A filter is pressed against its seal by a steel cradle, which two eccentrics on one hand-turned shaft lift from below. Design the eccentric. It works dry, in dusty air, only when filters are changed.

Heights are from the axis of the 12 mm shaft, lengths from the flange of the bush beside the part. Half a turn must raise the cradle's underside from 17 to 25 mm, and end 8° past the highest point so that the load holds it there. Each eccentric carries 240 N.

The filter's end wall, where the cradle needs its support, stands at 26 mm. A support beam encloses the shaft up to 9 mm, with 28 mm of height inside; beyond it a radius of 27 mm is free. The hand lever turns at 29 mm. A 4 mm cross pin through the shaft at 12 mm drives the part. Two filters make four eccentrics in a cabinet, or 2,400 a year.

Acetal slides on steel without grease, and 2,400 a year repay a small mould.

The two heights fix the disc: their mean gives a radius of 21 mm, and half their difference a throw of 4 mm. It sweeps 25 mm, too much for the beam's 28 mm of height. So a hub 18 mm across and 15 mm long reaches out of the beam, and puts the 10 mm wide disc just inside the filter's end wall.

A solid disc would sink as it cooled. It is hollowed from the outer face, leaving a 3 mm rim, a 2.5 mm web and five 2 mm ribs. One rib points to the high side, close to where the cradle rests. Outer faces have 0.75° of draft, the pockets 1.5°.

The bore is moulded undersize and reamed to 12.1 mm. The 4 mm pin hole is drilled through the hub. Before friction the load turns each cam with 240 x 0.004 = 0.96 N m, which presses the pin on the hub's walls with about 5.5 MPa.

The part in CadQuery (millimetres):

```python
"""Clamp cam."""

import cadquery as cq

CAM_R = 21
CAM_W = 10
CAM_HUB = 18
CAM_HUB_L = 15
THROW = 4
CAM_BORE, CAM_WALL, CAM_WEB, CAM_RIB, CAM_RIBS, CAM_DRAFT, CAM_FILLET = 12.1, 3, 2.5, 2, 5, 0.75, 0.8
SHAFT_D = 12
CROSS_PIN = 4
CAM_PIN_Z = CAM_W + 3.5
LEAD_IN = 0.5


def turned(*profile):
    """A piece revolved about z from its (radius, height) corners."""
    return cq.Workplane("XZ").polyline(profile).close().revolve(360, (0, 0, 0), (0, 1, 0))


def cam_moulding():
    """About the shaft; the disc stands off toward +x, where a rib bears the cradle.

    z = 0 is the disc's outer face, 25.5 mm from the bush's flange, and z runs back toward the bush.
    """
    disc = cq.Workplane("XY").center(THROW, 0).circle(CAM_R).extrude(CAM_W, taper=CAM_DRAFT)
    hub = cq.Workplane("XY", origin=(0, 0, CAM_W)).circle(CAM_HUB / 2).extrude(CAM_HUB_L, taper=CAM_DRAFT)
    hub_r = CAM_HUB / 2 + 0.5
    hub_foot = cq.selectors.BoxSelector(
        (-hub_r, -hub_r, CAM_W - 0.1), (hub_r, hub_r, CAM_W + 0.1), boundingbox=True
    )
    cam = disc.union(hub).edges(hub_foot).fillet(CAM_FILLET)

    pockets = (
        cq.Sketch()
        .push([(THROW, 0)])
        .circle(CAM_R - CAM_WALL)
        .reset()
        .circle(SHAFT_D / 2 + CAM_WALL, mode="s")
        .parray(CAM_R, 0, 360, CAM_RIBS)
        .rect(2 * CAM_R, CAM_RIB, mode="s")
        .reset()
        .vertices()
        .fillet(1)
        .reset()
    )
    cores = (
        cq.Workplane("XY")
        .placeSketch(pockets)
        .extrude(CAM_W - CAM_WEB, taper=2 * CAM_DRAFT)
        .faces(">Z")
        .edges()
        .fillet(CAM_FILLET)
    )

    r, end = CAM_BORE / 2, CAM_W + CAM_HUB_L  # with both lead-ins
    bore = turned((0, 0), (r + LEAD_IN, 0), (r, LEAD_IN), (r, end - LEAD_IN), (r + LEAD_IN, end), (0, end))
    return cam.cut(cores).cut(bore)


cross_pin = cq.Workplane("YZ", origin=(0, 0, CAM_PIN_Z)).circle(CROSS_PIN / 2).extrude(CAM_HUB, both=True)

result = cam_moulding().cut(cross_pin)
```
